Driving the port side of a small twin-screw bait boat, this propeller turns anticlockwise, seen from astern, to go ahead, and must also pull astern; the boat should make 50 m a minute. It sits on a 4 mm shaft and is driven by a cross pin 1.5 mm thick and 8 mm long: from the pin's axis the lock nut's face lies 13 mm aft and the thrust washer 1.25 mm ahead, and the nearest wall of the water passage is 21 mm from the shaft's axis. The motor gives 0.022 N m at 5,500 rpm and 0.05 N m stalled, weed and grit come with the water, and 3,000 are needed a year.

Twisted blades at 3,000 a year point to moulding, and thin blades that meet grit need a stiff, tough plastic: nylon with 30% glass.

The diameter is 38 mm, which leaves at least 2 mm to the passage. Three blades of 25 mm pitch advance 25 x 5,500 = 137 m a minute without slip, well above the speed asked for. Each blade is 15 mm wide at its broadest and thins from about 1.6 mm at the hub (2 mm measured along the shaft) to 1.1 mm at the tip. Its section is elliptic, the same from either edge, so it works astern as well as ahead. The edges end in a 0.4 mm land, where the mould parts.

The hub is 10 mm across and 14 mm long. A slot 1.6 mm wide and 1.8 mm deep across its forward face takes the pin. At stall each arm of the pin presses with about 8 N on 3 mm2, under 3 MPa.

The model, in CadQuery:

```python
"""Left propeller. z runs forward along the shaft from the hub's aft face, on which the lock nut bears; the drive pin's axis lies at z 12.95."""

import math
import cadquery as cq

SHAFT_D = 4
PROP_D = 38
PROP_PITCH = 25
PROP_BLADES = 3
BLADE_MIDDLE, BLADE_CHORD = 0.56 * PROP_D / 2, 15  # the radius at which the blade is widest, and its width there
BLADE_ROOT_T, BLADE_TIP_T, BLADE_EDGE = 2.4, 1.1, 0.4  # an elliptic section, which works ahead and astern
HUB_D = 10
HUB_L = 14
HUB_BORE = SHAFT_D + 0.05
DRIVE_PIN_D = 1.5


def sin(degrees):
    return math.sin(math.radians(degrees))


def cos(degrees):
    return math.cos(math.radians(degrees))


def post(z0, z1, d, slope):
    """A round core pin of diameter d at its tip z1, thicker toward z0."""
    length = z1 - z0
    return cq.Workplane(obj=cq.Solid.makeCone(d / 2 + slope * length, d / 2, length, cq.Vector(0, 0, z0), cq.Vector(0, 0, 1)))


def blade_section(hand, angle):
    """The section on the pitch surface, at that angle round the blade's outline from root to tip. It is faired down to a land for the mould's parting."""
    tip = PROP_D / 2
    x, half = BLADE_MIDDLE - (tip - BLADE_MIDDLE) * cos(angle), BLADE_CHORD / 2 * sin(angle)
    thick = BLADE_ROOT_T + (BLADE_TIP_T - BLADE_ROOT_T) * x / tip
    land = math.degrees(math.asin(BLADE_EDGE / thick))
    turns = [land + (180 - 2 * land) * k / 10 for k in range(11)]
    pitch_z = lambda u: HUB_L / 2 + hand * PROP_PITCH * math.atan2(u * half, x) / math.tau
    face, back = ([cq.Vector(x, half * cos(a), pitch_z(cos(a)) + side * thick / 2 * sin(a)) for a in turns] for side in (-1, 1))
    curve = lambda points: cq.Edge.makeSpline(points, parameters=list(range(len(points))))
    return cq.Wire.assembleEdges(
        [curve(face), cq.Edge.makeLine(face[-1], back[-1]), curve(back[::-1]), cq.Edge.makeLine(back[0], face[0])]
    )


def propeller(hand):
    blade = cq.Workplane(obj=cq.Solid.makeLoft([blade_section(hand, angle) for angle in range(22, 173, 15)]))
    prop = (
        cq.Workplane("XZ")
        .polyline([(0, 0), (HUB_D / 2 - 0.1, 0), (HUB_D / 2, HUB_L / 2), (HUB_D / 2 - 0.1, HUB_L), (0, HUB_L)])
        .close()
        .revolve(360, (0, 0, 0), (0, 1, 0))
    )
    for k in range(PROP_BLADES):
        prop = prop.union(blade.rotate((0, 0, 0), (0, 0, 1), 360 / PROP_BLADES * k))
    slot = cq.Workplane("XY", origin=(0, 0, HUB_L)).rect(HUB_D + 2, DRIVE_PIN_D + 0.1).extrude(-(DRIVE_PIN_D + 0.3))
    return prop.cut(post(0, HUB_L, HUB_BORE, 0.009)).cut(slot)


result = propeller(1).mirror("XZ")
```
